This part joins a prosthetic foot to its shin tube and also serves as the load cell. Take the root of the foot's pyramid as z = 0, up the shin.

Below, it sits on a dome of 20 mm radius centred at z = −17.6 mm. Four M8 set screws at 90 degrees clamp the pyramid: their tips press at z = 5.5, 7.1 mm off the axis, and they slope down outward by 14 degrees. The pyramid is 10 mm high and tilts 7 degrees each way. Above, an aluminium tube of 34 mm outside and 30 mm bore starts at z = 30 and is bonded on. Its mouth is chamfered inside, from 32.8 mm at the end to the full bore 1.5 mm further up.

Two 8 × 8 mm strain gauges go inside, where a single wall carries all the load. The worst case is 188 N m of bending with 1,470 N of thrust. Stay within 48 mm diameter. It gets wet at times. 1,500 a year.

Set-screw threads, a ball seat and a thin measuring wall in one piece call for strong, rustproof steel, so it is turned from 420 stainless and hardened.

The lower end is 40 mm across. That gives each M8 screw about 7.5 mm of wall and leaves a rim under the holes that grows from 2 mm at the bore to 4.8 mm at the ball seat's edge, and thins again to 3.8 mm at the outside. The ball seat runs out to a radius of 16 mm.

Between z = 17 and 25 a waist of 30 mm outside and 26 mm bore leaves a 2 mm wall for the gauges. There, 188 N m on 1,155 mm³ plus the thrust gives about 170 MPa on the outside and 150 MPa on the bore, under the gauges: a clear signal, far below yield. The waist runs out in 4 mm radii.

A 29.8 mm spigot, 40 mm long, enters the tube with 0.1 mm all round for adhesive. Its root sees about 180 MPa, so it has a 1.5 mm radius instead of a sharp corner.

The model, in build123d:

```python
"""Tube receiver."""

from math import radians, sqrt, tan
from build123d import *

LEAD = 0.5
QUARTERS = (0, 90, 180, 270)
M8 = (8, 1.25)
PYRAMID_NECK = 11.5
PYRAMID_TAPER = 14
PYRAMID_R = 9.5
DOME_R = 20
SEAT_EDGE = 14.5
RECEIVER_BORE = 25
DOME_DEPTH = sqrt(DOME_R ** 2 - PYRAMID_R ** 2)
SET_SCREW, SET_SCREW_Z = M8, 5.5
FOOT_PYRAMID_Z = 102
CLAMP_PLAY = 0.04
TUBE_D = 34
TUBE_BORE = 30
TUBE_Z = (132, 257)
TUBE_RECEIVER_D, TUBE_RECEIVER_HEIGHT, TUBE_SPIGOT, TUBE_GLUE_GAP = 40, 9.5, 40, 0.1
TUBE_RECEIVER_BORE, TUBE_SEAT_EDGE, SPIGOT_ROOT = 26, 16, 1.5
GAUGE_NECK_D, GAUGE_NECK_R, TUBE_GAUGE_Z, TUBE_GAUGE_SIZE = 30, 4, 119, (1, 8, 8)  # the gauges lie in a waist under the tube's end, where one wall carries all the load
GAUGE_NECK_Z = (TUBE_GAUGE_Z - FOOT_PYRAMID_Z, TUBE_GAUGE_Z + TUBE_GAUGE_SIZE[2] - FOOT_PYRAMID_Z)


def turned(*points, mode=Mode.ADD):
    """Revolves an outline of (radius, z) about z. A third number is the radius of an arc that leads to that point."""
    with BuildSketch(Plane.XZ) as outline:
        with BuildLine():
            for a, b in zip(points, points[1:] + points[:1]):
                RadiusArc(a[:2], b[:2], b[2]) if len(b) > 2 else Line(a[:2], b)
        make_face()
    revolve(outline.sketch, Axis.Z, mode=mode)


def stud(at, along, d, length, draft=0.0):
    """A round solid from a point; with draft it narrows toward its far end."""
    place = Plane(at, z_dir=along)
    return Solid.make_cone(d / 2, d / 2 - length * tan(radians(draft)), length, place) if draft else Solid.make_cylinder(d / 2, length, place)


def drilled(at, along, d, depth, point=0):
    """A hole, full size to its depth; it ends flat, or in a drill's point of this angle."""
    add(stud(at, along, d, depth), mode=Mode.SUBTRACT)
    if point:
        end = Vector(at) + Vector(along).normalized() * depth
        add(Solid.make_cone(d / 2, 0, d / 2 / tan(radians(point / 2)), Plane(end, z_dir=along)), mode=Mode.SUBTRACT)


def waist(r, root, low, high, radius):
    """The points of a waist with round ends, whose floor runs from low to high, in an outline that runs upward."""
    run = sqrt(radius ** 2 - (radius - r + root) ** 2)
    return (r, low - run), (root, low, radius), (root, high), (r, high + run, radius)


def dome_z(r):
    return sqrt(DOME_R ** 2 - r ** 2) - DOME_DEPTH


def seat_outline(outer_d, edge=SEAT_EDGE):
    """The lower end of a pyramid receiver, from its bore over the ball seat to its outside."""
    return (RECEIVER_BORE / 2, dome_z(RECEIVER_BORE / 2)), (edge, dome_z(edge), DOME_R), (outer_d / 2 - LEAD, dome_z(edge)), (outer_d / 2, dome_z(edge) + LEAD)


def pyramid_screw(turn):
    """Where a set screw's tip meets the pyramid; z points out along the screw."""
    taper = radians(PYRAMID_TAPER)
    return Rot(0, 0, turn) * Pos(PYRAMID_NECK / 2 + SET_SCREW_Z * tan(taper), 0, SET_SCREW_Z) * Rot(0, 90 + PYRAMID_TAPER, 0)


def receiver_holes():
    for turn in QUARTERS:
        tip = Plane(pyramid_screw(turn))
        drilled(tip.origin, tip.z_dir, SET_SCREW[0], DOME_R)


r, spigot, shoulder = TUBE_RECEIVER_D / 2, TUBE_BORE / 2 - TUBE_GLUE_GAP, TUBE_Z[0] - FOOT_PYRAMID_Z
top, collar, bore = shoulder + TUBE_SPIGOT, (TUBE_D - CLAMP_PLAY) / 2, TUBE_RECEIVER_BORE / 2
with BuildPart() as receiver:
    turned(*seat_outline(TUBE_RECEIVER_D, TUBE_SEAT_EDGE), (r, TUBE_RECEIVER_HEIGHT), *waist(collar, GAUGE_NECK_D / 2, *GAUGE_NECK_Z, GAUGE_NECK_R), (collar, shoulder), (spigot + SPIGOT_ROOT, shoulder),
           (spigot, shoulder + SPIGOT_ROOT, SPIGOT_ROOT), (spigot, top - LEAD), (spigot - LEAD, top), (bore, top), (bore, TUBE_RECEIVER_HEIGHT + 5), (RECEIVER_BORE / 2, TUBE_RECEIVER_HEIGHT + 2))
    receiver_holes()

result = receiver.part
```
